Hold a bought gearbox firmly on a flat wooden deck, without rattle.

- Datum: the deck's top, under the output shaft; y to the rear.
- Gearbox: 18.8 mm wide, 22.4 mm high, flat on the deck, with its rear edge at y = 25.7. Its left side, seen from the front, has a boss, 4 mm across and 2 mm high, at y = 11 and 11.2 mm up.
- Deck: two 3.4 mm holes for M3 screws at x = ±15.5, y = 19.
- Loads tipping the nose up about the rear edge: 78 N mm from the stalled motor plus 1.6 N of lift at the shaft. A switch press lifts the shaft with 14 N for a moment; a slight give is allowed then.
- Room: a bar crosses 30 mm above the deck. Couplers turn on the shaft's line from x = ±12 outward, with a radius of 5.2 mm.
- 250 a year.

The gearbox must be held down as well as boxed in, and its height varies a little. A saddle with a springy roof does both. It is printed in PETG on its edge, so that the beads run round from foot to foot and the pull follows them.

The roof is 2 mm thick and 12 mm long. A pad under its middle is drawn 0.25 mm into the gearbox and presses with about 40 N. At 6.7 mm from the rear edge that holds 268 N mm, against 78 + 1.6 × 25.7 = 119 N mm. PETG relaxes in time, so this needs a check after storage.

The sides have 0.15 mm of play. The left leg reaches forward as a 4.5 mm cheek, with a groove that drops over the boss and locates the gearbox lengthwise. The cheek stops at y = 6.5, 1.3 mm clear of the coupler.

Two feet, 40 mm over all and 2 mm thick, take the screws. Each leg has two windows; the posts left beside and between them carry the pull at about 2 MPa. The sprung roof also bends the legs, with about 35 N mm at the windows' top. On 4.8 mm of post, 2 mm thick, that adds 35 / (4.8 × 2² / 6) = 11 MPa. The sum of 13 MPa is well below PETG's yield of about 45 MPa.

The part in FreeCAD (millimetres):

```python
"""Motor clamp. A saddle with two feet; y is its height above the deck, z runs along the motor toward its nose, from the screws' line at the brief's y = 19."""

import FreeCAD as App
import Part
from FreeCAD import Vector

BOX_W, BOX_H = 18.8, 22.4
BOSS_Y, BOSS_D, BOSS_H = 11, 4, 2  # locating boss on the gearbox's left side
CLAMP_Y, CLAMP_L = BOSS_Y + BOSS_D / 2, 12
CLAMP_WALL, CLAMP_PLAY, CLAMP_W, CLAMP_LEAD = 2, 0.15, 40, 0.5
PAD_W, PAD_DRAW = 4, 0.25
CHEEK_Y, CHEEK_T, CHEEK_H = 6.5, 4.5, 17  # the left leg reaches forward, with a groove that locates the gearbox's boss
VENT_W, VENT_PITCH, VENT_Z, VENT_H = 3.6, 5, 3.5, 13.5
SCREW_X, SCREW_Y, SCREW_HOLE = 15.5, CLAMP_Y + CLAMP_L / 2, 3.4


def prism(points, direction):
    """The closed polygon through the points, extruded along direction."""
    return Part.Face(Part.makePolygon(points + points[:1])).extrude(direction)


inner, roof = BOX_W / 2 + CLAMP_PLAY, BOX_H + CLAMP_PLAY
outer, front_post = inner + CLAMP_WALL, (VENT_PITCH + VENT_W) / 2
groove_w, groove_top = BOSS_D + 2 * CLAMP_PLAY, (BOX_H + BOSS_D) / 2 + CLAMP_LEAD

saddle = Part.makeBox(2 * outer, roof + CLAMP_WALL, CLAMP_L, Vector(-outer, 0, -CLAMP_L / 2))
feet = Part.makeBox(CLAMP_W, CLAMP_WALL, CLAMP_L, Vector(-CLAMP_W / 2, 0, -CLAMP_L / 2))
clamp = saddle.fuse(feet).removeSplitter()
corners = [
    e for e in clamp.Edges
    if abs(abs(e.CenterOfMass.x) - outer) < 1e-4 and abs(e.CenterOfMass.y - CLAMP_WALL) < 1e-4
]
clamp = clamp.makeFillet(CLAMP_LEAD, corners)
cheek = Part.makeBox(
    CHEEK_T, CHEEK_H, SCREW_Y - CHEEK_Y - front_post, Vector(-inner - CHEEK_T, 0, front_post)
)
clamp = clamp.fuse(cheek).removeSplitter()

# the room for the gearbox, with its lead-in, and the pad
pad_h = CLAMP_PLAY + PAD_DRAW
right = [
    (inner + CLAMP_LEAD, 0),
    (inner, CLAMP_LEAD),
    (inner, roof),
    (PAD_W / 2, roof),
    (PAD_W / 2 - pad_h, roof - pad_h),
]
outline = right + [(-x, y) for x, y in reversed(right)]
room = prism([Vector(x, y, -2 * CLAMP_L) for x, y in outline], Vector(0, 0, 4 * CLAMP_L))

# the groove that comes down over the boss
boss_z = SCREW_Y - BOSS_Y
front = [
    (groove_w / 2 + CLAMP_LEAD, 0),
    (groove_w / 2, CLAMP_LEAD),
    (groove_w / 2, groove_top),
]
outline = front + [(-z, y) for z, y in reversed(front)]
groove = prism([Vector(-inner, y, boss_z + z) for z, y in outline], Vector(-BOSS_H, 0, 0))

vents = [
    Part.makeBox(
        CLAMP_W, VENT_H, VENT_W, Vector(-CLAMP_W / 2, VENT_Z, side * VENT_PITCH / 2 - VENT_W / 2)
    )
    for side in (1, -1)
]
holes = [
    Part.makeCylinder(SCREW_HOLE / 2, 4 * CLAMP_WALL, Vector(x, -2 * CLAMP_WALL, 0), Vector(0, 1, 0))
    for x in (-SCREW_X, SCREW_X)
]
for tool in [room, groove] + vents + holes:
    clamp = clamp.cut(tool)

result = clamp.removeSplitter()
Part.show(result)
```
